A three-pole 5 kV switch is built on a bench, then slung into its cabinet, about 90 kg by estimate. This frame carries it. Datum: front face, mid-width, at the lower insulators.

- Six insulators stand in front, at x -200, 0 and 200 and heights 0 and 305. Each takes two M10 bolts, 50.8 apart across.
- Rails 144 behind take M10 bolts at x ±275, heights -110 and 410.
- A 30 mm shaft runs 64 behind, at height 60, with levers already welded on inside and outside the frame. Its split bearings, 50 across, sit at x ±310, each on four M8 at 28 x 68.
- Beside x -310, drive levers sweep 115 round the shaft.
- There a spring bracket pulls up with 1.83 kN on four M8, 39 and 89 behind, at heights 372 and 432.
- At each pole a pushrod, 19 wide and 32 high, moves with its centre from height 108 to 192.
- Shaft flags show at x -70, height 60.
- A shelf's 18 mm tabs enter 72 beside each pole, at height 30.6.
- 300 a year.

One folded sheet can hold insulators, shaft and spring in fixed relation, so their forces close within the frame. I laser-cut 4.76 mm S235 and fold it into a web 620 mm wide and 600 high, with two cheeks 144 mm deep. At 300 a year this needs no press tool. Powder coating follows welding, with the bearing holes and the flanges' rear faces round the rail bolts masked. A coat of 0.08 mm would take 0.16 of the bearings' 0.2 mm play, and the bare faces, bolted against bare steel on the rails, earth the frame.

The cheeks end in 55 mm flanges for the rails. They turn inward, because outward ones would stand in the sweep of the drive levers.

The shaft arrives with levers on both sides of each cheek, so it cannot be threaded through round holes. A 32 mm slot therefore runs from each 50.2 mm bearing hole out through the rear flange, and the shaft goes in from behind. The split bearings then centre in the holes.

Each pushrod gets a slot 44 x 136 mm, which leaves at least 7 mm at its ends when the rod lies highest and lowest. A 40 x 32 mm window shows one flag at a time. Two 25 mm holes near the top take the sling.

CAD program (build123d, mm):

```python
"""Switch frame."""

from itertools import pairwise
from math import cos, radians, sin
from build123d import *

LEAF = 0.76
THIN = 1.52
STRIP = 1.9
SHEET = 3.04
PLATE = 4.76
BAR = 6.35
BEND_R = {LEAF: 1.6, THIN: 1.6, STRIP: 2, SHEET: 3.2, PLATE: 5, BAR: 8}
CLEAR = {5: 5.5, 6: 6.6, 8: 9, 10: 11}
NUT_HOLE = {5: 7, 6: 8, 8: 10.5}  # centres a DIN 929 weld nut
PIN_PLAY = 0.2
SEAM_Y = 914
SHIM_T = 4
MID_FACE = SEAM_Y - SHIM_T / 2 - SHEET - SHIM_T
FUSE_DOOR_TOP = 1480
DOOR_GAP = 3
PITCH = 200
POLES = (-PITCH, 0, PITCH)
RAIL_Y = MID_FACE - PLATE
FRAME_HALF, FRAME_DEEP, FRAME_RETURN, FRAME_BOLT_X = 310, 144, 55, 275
FRAME_SPAN, FRAME_RAILS = (-150, 450), (-110, 410)  # heights from the lower insulators
PUSHROD_SLOT_W, PUSHROD_SLOT_ZS = 44, (84, 220)
SLING_HOLE = 25
SLING_Z = 420
FRAME_Y = RAIL_Y + FRAME_DEEP
HINGE_Z, BLADE_L = 1450, 305
CAP_BOLT = 25.4
GUARD_TAB_X = 72
GUARD_TAB_SLOT = (30, 5.5)
JAW_GUARD_Z = FUSE_DOOR_TOP + DOOR_GAP - PLATE
SHAFT_D = 30
SHAFT_BACK = 64
SHAFT_UP = 60
SHAFT_AT = (FRAME_Y - SHAFT_BACK, HINGE_Z + SHAFT_UP)
HALF_BOSS = 50
HALF_BOLTS = ((-14, 34), (14, 34))
THROW_R, DEAD_CENTRE, THROWS = 100, 90, (68, 72)  # THROWS: the spring lever's swing from dead centre to closed and to open
THROW_ANGLE = DEAD_CENTRE + THROWS[0]
TRUNNION_R = 440
YOKE_BOLTS = [(x, y) for x in (-25, 25) for y in (-128, -68)]
FLAG_WINDOW_X = -70
FLAG_WINDOW = (40, 32)
PZ = (0, 0, 1)


def polar(r, angle):
    return r * cos(radians(angle)), r * sin(radians(angle))


def shifted(points, by):
    return [(u + by[0], v + by[1]) for u, v in points]


def both_sides(x, heights):
    return [(side * x, z) for side in (-1, 1) for z in heights]


THROW_PIN, TRUNNION = shifted([polar(THROW_R, THROW_ANGLE), polar(TRUNNION_R, DEAD_CENTRE)], SHAFT_AT)


def at_x(x):
    return Plane.YZ.offset(x)


def at_y(y):
    return Plane.XZ.offset(-y)


def at_z(z):
    return Plane.XY.offset(z)


def folded(plane, points, t, radii=None):
    """Section of a folded sheet. The points follow one face; the metal lies to their left."""
    face = [Vector(p) for p in points]
    ways = [(b - a).normalized() for a, b in pairwise(face)]
    lefts = [Vector(-w.Y, w.X) for w in ways]
    back = [p + (m + n) * (t / (1 + m.dot(n))) for p, m, n in zip(face, lefts[:1] + lefts, lefts + lefts[-1:])]
    bends = list(zip(radii or [BEND_R[t]] * len(ways), (a.cross(b).Z > 0 for a, b in pairwise(ways))))
    with BuildSketch(plane) as sketch:
        with BuildLine():
            FilletPolyline(face, radius=[r + t if outer else r for r, outer in bends])
            FilletPolyline(back, radius=[r if outer else r + t for r, outer in bends])
            Line(face[0], back[0])
            Line(face[-1], back[-1])
        make_face()
    return sketch.sketch


def oblong(plane, u0, u1, v0, v1, r=0):
    with BuildSketch(plane) as sketch:
        with Locations(((u0 + u1) / 2, (v0 + v1) / 2)):
            RectangleRounded(u1 - u0, v1 - v0, r) if r else Rectangle(u1 - u0, v1 - v0)
    return sketch.sketch


def centred(plane, w, h, at=(0, 0), r=0):
    return oblong(plane, at[0] - w / 2, at[0] + w / 2, at[1] - h / 2, at[1] + h / 2, r)


def discs(plane, d, points=((0, 0),)):
    with BuildSketch(plane) as sketch:
        with Locations(*points):
            Circle(d / 2)
    return sketch.sketch


def link(plane, a, b, width):
    """A bar with round ends about the points a and b."""
    with BuildSketch(plane) as sketch:
        SlotCenterPoint(((a[0] + b[0]) / 2, (a[1] + b[1]) / 2), b, width)
    return sketch.sketch


def cut(sketch, depth=20):
    extrude(sketch, depth, both=True, mode=Mode.SUBTRACT)


def holes(plane, d, points=((0, 0),), depth=20):
    cut(discs(plane, d, points), depth)


def post_bolts(heights):
    return [(x + side * CAP_BOLT, z) for z in heights for x in POLES for side in (-1, 1)]


def frame_pan(low, high, post_heights, rail_heights):
    """Its web lies on y = 0, and its cheeks go back to flanges that are bolted to the rails."""
    x, lip = FRAME_HALF, FRAME_HALF - FRAME_RETURN
    points = [(lip, -FRAME_DEEP), (x, -FRAME_DEEP), (x, 0), (-x, 0), (-x, -FRAME_DEEP), (-lip, -FRAME_DEEP)]
    extrude(folded(at_z(low), points, PLATE), high - low, PZ)
    holes(at_y(0), CLEAR[10], post_bolts(post_heights))
    holes(at_y(-FRAME_DEEP), CLEAR[10], both_sides(FRAME_BOLT_X, rail_heights))


with BuildPart() as part:
    frame_pan(*FRAME_SPAN, (0, BLADE_L), FRAME_RAILS)
    for x in POLES:
        cut(oblong(at_y(0), x - PUSHROD_SLOT_W / 2, x + PUSHROD_SLOT_W / 2, *PUSHROD_SLOT_ZS, 8))
        for tab in both_sides(GUARD_TAB_X, [JAW_GUARD_Z + PLATE / 2 - HINGE_Z]):
            cut(centred(at_y(0), *GUARD_TAB_SLOT, (x + tab[0], tab[1])))
    cut(link(at_x(0), (-SHAFT_BACK, SHAFT_UP), (-FRAME_DEEP - 20, SHAFT_UP), SHAFT_D + 2), FRAME_HALF + 1)
    holes(at_x(0), HALF_BOSS + PIN_PLAY, [(-SHAFT_BACK, SHAFT_UP)], FRAME_HALF + 1)
    holes(at_x(0), NUT_HOLE[8], [(side * y - SHAFT_BACK, side * z + SHAFT_UP) for y, z in HALF_BOLTS for side in (-1, 1)], FRAME_HALF + 1)
    holes(at_x(-FRAME_HALF), CLEAR[8], shifted(YOKE_BOLTS, (TRUNNION[0] - FRAME_Y, TRUNNION[1] - HINGE_Z)))
    holes(at_y(0), SLING_HOLE, both_sides(PITCH, [SLING_Z]))
    cut(centred(at_y(0), *FLAG_WINDOW, (FLAG_WINDOW_X, SHAFT_UP), 5))  # shows one flag at a time

result = part.part
```
